To set the pitch of a drone's rotor blade, a rod inside the hollow mast must turn the blade's shaft through a short lever. Take the crossing of mast axis and pitch axis as datum, x outward along the blade. The shaft is 50 mm in diameter, ends at x = 86 and has a 12 mm cross hole at x = 104, upright when the blade stands at 0 degrees; a thicker shaft begins at x = 122. The rod's ball joint sits at x = 0, 48 mm to the side of the pitch axis, toward the blade's trailing edge. Its ball is 27 mm wide with a 16 mm bore, the eye round it is 42 mm across, and the rod leads down. Rated load is 40 kN up or down, over -12 to +9 degrees from a mid position in which the blade stands at 7 degrees. The hub leaves room from 42 mm below the axis to 65 mm above, and to 71 mm on the rod's side. Each year takes 36 of them.

The ball lies on the mast's centre plane while the shaft stops 86 mm out, so the lever has to be a crank. It is milled in one piece from 42CrMo4.

A boss 72 mm in diameter and 36 mm long fits over the shaft, with an 11 mm wall. From it an arm 28 mm wide and 52 mm high runs inward beside the pitch axis. Where the arm meets the boss, 40 kN × 86 mm bends it to about 270 MPa.

The arm's end is slotted 27.1 mm wide for the ball and open below for the rod. An M16 screw, threaded into the far cheek, clamps the ball and ties both cheeks together under the 12 mm bridge that closes the slot.

The cross hole is drilled 7 degrees off the arm's upright, so the arm is level at mid pitch. It is 0.03 mm over size: the pin slides in with retaining compound, and no press force goes through the blade's bearings.

The part in CadQuery (millimetres):

```python
"""Upper horn. A crank on the spindle's stub, which reaches in over the mast's bore."""

import math

import cadquery as cq

LEAD = 1  # lead-in chamfer
RUNNING = 0.03
PITCH = {"lower": 1, "upper": 7}
SPINDLE_R = 122
SPINDLE_SOCKET = (50, 70)
HORN_PIN_R = 136
HORN_PIN_D = 12
UPPER_HORN = 48
HORN_RING_D = 92
HORN_ARM = (28, -16, 36)
HORN_BOSS = (72, 36)
FORK_GAP, CHEEKS_W, CHEEK_HOLE, EYE_ROOM = 27.1, 60, 16.5, 26
THREAD_PITCH = {3: 0.5, 4: 0.7, 5: 0.8, 6: 1, 8: 1.25, 10: 1.5, 12: 1.75, 14: 2, 16: 2, 20: 2.5, 24: 3}
TAP_DRILL = {3: 2.5, 4: 3.3, 5: 4.2, 6: 5, 8: 6.8, 10: 8.5, 12: 10.2, 14: 12, 16: 14, 20: 17.5, 24: 21}
STUB_R, STUB_L = SPINDLE_R - HORN_BOSS[1], HORN_BOSS[1] + SPINDLE_SOCKET[1] - 2
STUB_PINS = (STUB_R + HORN_BOSS[1] / 2, HORN_PIN_R)


def tapped(plane, m, depth):
    """A blind thread, drilled three pitches deeper."""
    thread = cq.Workplane(plane).circle(m / 2).extrude(depth)
    drill = cq.Workplane(plane).circle(TAP_DRILL[m] / 2).extrude(depth + 3 * THREAD_PITCH[m])
    return thread.union(drill)


width, low, high = HORN_ARM
near, far = width / 2 - UPPER_HORN, -width / 2 - UPPER_HORN

# The boss and the arm's root, with the inside corner between them rounded
boss_r, corner_r = HORN_BOSS[0] / 2, 10
corner_z = low - corner_r
corner_y = -math.sqrt((boss_r + corner_r) ** 2 - corner_z**2)
on_boss = boss_r / (boss_r + corner_r)
horn = (
    cq.Workplane("YZ", origin=(STUB_R - 10, 0, 0))
    .moveTo(0, high)
    .lineTo(far, high)
    .lineTo(far, low)
    .lineTo(corner_y, low)
    .tangentArcPoint((corner_y * on_boss, corner_z * on_boss), relative=False)
    .threePointArc((boss_r, 0), (0, high))
    .close()
    .extrude(HORN_BOSS[1] + 10)
)

# The arm
horn = horn.union(
    cq.Workplane("XY", origin=(-CHEEKS_W / 2, far, low))
    .box(STUB_R + CHEEKS_W / 2, width, high - low, centered=False)
)

# Room beside the arm, rounded where it meets the boss
horn = horn.cut(
    cq.Workplane("XY", origin=(-CHEEKS_W, near, -HORN_RING_D))
    .box(STUB_R + CHEEKS_W, HORN_RING_D - near, 2 * HORN_RING_D, centered=False)
    .edges("|Z and >X and <Y")
    .fillet(10)
)

# The fork's gap
horn = horn.cut(
    cq.Workplane("XY", origin=(0, -UPPER_HORN, -2))
    .box(FORK_GAP, width, 2 * EYE_ROOM)
    .edges("|Y")
    .fillet(6)
)

# The holes of a rod end's M16 screw, whose head lies toward -x
horn = horn.cut(
    cq.Workplane("YZ", origin=(-CHEEKS_W / 2, -UPPER_HORN, 0))
    .circle(CHEEK_HOLE / 2)
    .extrude(CHEEKS_W / 2)
)
horn = horn.cut(tapped(cq.Plane.named("YZ", (0, -UPPER_HORN, 0)), 16, CHEEKS_W / 2 + 3))

# The spindle's seat, a bore with a lead-in
seat_r = SPINDLE_SOCKET[0] / 2
horn = horn.cut(
    cq.Workplane("XY")
    .polyline([
        (SPINDLE_R - STUB_L / 2, 0),
        (SPINDLE_R - STUB_L / 2, seat_r),
        (SPINDLE_R - LEAD, seat_r),
        (SPINDLE_R, seat_r + LEAD),
        (SPINDLE_R, 0),
    ])
    .close()
    .revolve(360, (0, 0, 0), (1, 0, 0))
)

# The pin's hole
horn = horn.cut(
    cq.Workplane("XY")
    .circle((HORN_PIN_D + RUNNING) / 2)
    .extrude(HORN_RING_D / 2, both=True)
    .rotate((0, 0, 0), (1, 0, 0), PITCH["upper"])
    .translate((STUB_PINS[0], 0, 0))
)

result = horn
```
